- Holds and guides the hand-turned screw that throttles an airbrush's air, and seals the hole that it enters by.
- Datum: the end face of the boss that the gland seats on; "in" is towards the barrel.
- Boss: mouth 5.6 mm in diameter and 1.9 mm deep, with a 60° lead-in 0.25 mm a side and 0.43 mm deep, then M5 x 0.5. Sealed there by a 4 x 1 mm O-ring.
- Throttle screw: M3 x 0.35, with 0.9 mm of travel. Its 2 x 0.7 mm O-ring sits on a 2 mm neck, 1.5 to 2.5 mm in at full air and 0.9 mm deeper when shut. That ring must seal and also hold the setting.
- The screw's 4.2 mm flange must land on the gland at full air, 4.2 mm in, so that the screw cannot come out.
- The knob comes to 4.1 mm outside the datum.
- 5.2 bar; 15,000 a year.

One turned brass piece does three jobs along its length.

Outside, a 1.3 mm groove with a 4 mm root squeezes the boss's O-ring by 20%. A 0.5 mm land of 5.5 mm diameter keeps the ring off the lead-in of the boss's mouth. Only 0.07 mm of the land reaches past that lead-in into the 5.6 mm bore, so it is the thread that centres the gland. The M5 thread ends 4.2 mm in, exactly where the screw's flange must stop.

Inside, the outer end is tapped M3 x 0.35 for 2.5 mm, seven turns. The rest is a smooth 3.1 mm bore. Round the screw's 2 mm neck that leaves 0.55 mm for a 0.7 mm ring: 21% squeeze, which also gives the friction. The screw has to enter from this end, so the bore starts with a 60° lead-in.

The wall between groove and bore is 0.45 mm. The head is a 7.5 mm hexagon, 2.2 mm thick, which stays well below the knob.

The part in FreeCAD (millimetres):

```python
"""Throttle gland."""

from math import cos, radians, sin, tan

import FreeCAD as App
import Part
from FreeCAD import Vector


def band(d, start, end, edge=0.2):
    """The corners of a collar with chamfered edges."""
    return [(d - 2 * edge, start), (d, start + edge), (d, end - edge), (d - 2 * edge, end)]


def stud(d, pitch, tip, shoulder):
    """The corners of a male thread from its chamfered tip to its shoulder."""
    lead = 0.7 * pitch
    return [(d - 2 * lead, tip), (d, tip + lead), (d, shoulder)]


def slope(angle):
    return tan(radians(angle))


PLAY = 0.05
RING_W, LAND, LEAD = 1.3, 0.5, 0.25  # a 1 mm O-ring's groove, the land that keeps it off the lead-in, and that lead-in a side
GLAND_SEAL_D = 4  # at its root
BOSS_MOUTH_D = 5.6
GLAND_STUD_D, GLAND_STUD_PITCH, GLAND_STUD_START = 5, 0.5, -4.2
GLAND_HEX_COUNT, GLAND_HEX_ACROSS, GLAND_HEX_END = 6, 7.5, 2.2
GLAND = [
    *stud(GLAND_STUD_D, GLAND_STUD_PITCH, GLAND_STUD_START, -LAND),
    *((BOSS_MOUTH_D - 2 * PLAY, z) for z in (-LAND, 0)),
    *band(8.6, 0, GLAND_HEX_END, 0.3),
]
GLAND_SOCKET_D, GLAND_SOCKET_END = 3, -0.3
GLAND_BORE_D = 3.1


def turned(outline):
    """Revolves an outline about Z."""
    corners = [(0, outline[0][1]), *((d / 2, z) for d, z in outline), (0, outline[-1][1])]
    points = [Vector(x, 0, z) for x, z in corners]
    face = Part.Face(Part.makePolygon(points + points[:1]))
    return face.revolve(Vector(0, 0, 0), Vector(0, 0, 1), 360)


seal_base = Vector(0, 0, -LAND - RING_W)
seal = Part.makeCylinder(GLAND_SEAL_D, RING_W, seal_base).cut(
    Part.makeCylinder(GLAND_SEAL_D / 2, RING_W, seal_base)
)

# The cone at the bore's mouth eases an O-ring in
bore = turned([
    (GLAND_BORE_D + 2 * LEAD, GLAND_STUD_START),
    (GLAND_BORE_D, GLAND_STUD_START + LEAD / slope(60 / 2)),
    (GLAND_BORE_D, GLAND_SOCKET_END),
])

socket = Part.makeCylinder(
    GLAND_SOCKET_D / 2, GLAND_HEX_END - GLAND_SOCKET_END, Vector(0, 0, GLAND_SOCKET_END)
)

# The stud lies well inside the hexagon, so one prism serves the full height
hex_r = GLAND_HEX_ACROSS / 2 / cos(radians(180 / GLAND_HEX_COUNT))
hex_angles = [radians(360 / GLAND_HEX_COUNT * i) for i in range(GLAND_HEX_COUNT)]
hex_points = [Vector(hex_r * cos(a), hex_r * sin(a), GLAND_STUD_START) for a in hex_angles]
hexagon = Part.Face(Part.makePolygon(hex_points + hex_points[:1])).extrude(
    Vector(0, 0, GLAND_HEX_END - GLAND_STUD_START)
)

result = turned(GLAND).cut(seal).cut(bore).cut(socket).common(hexagon).removeSplitter()
Part.show(result)
```
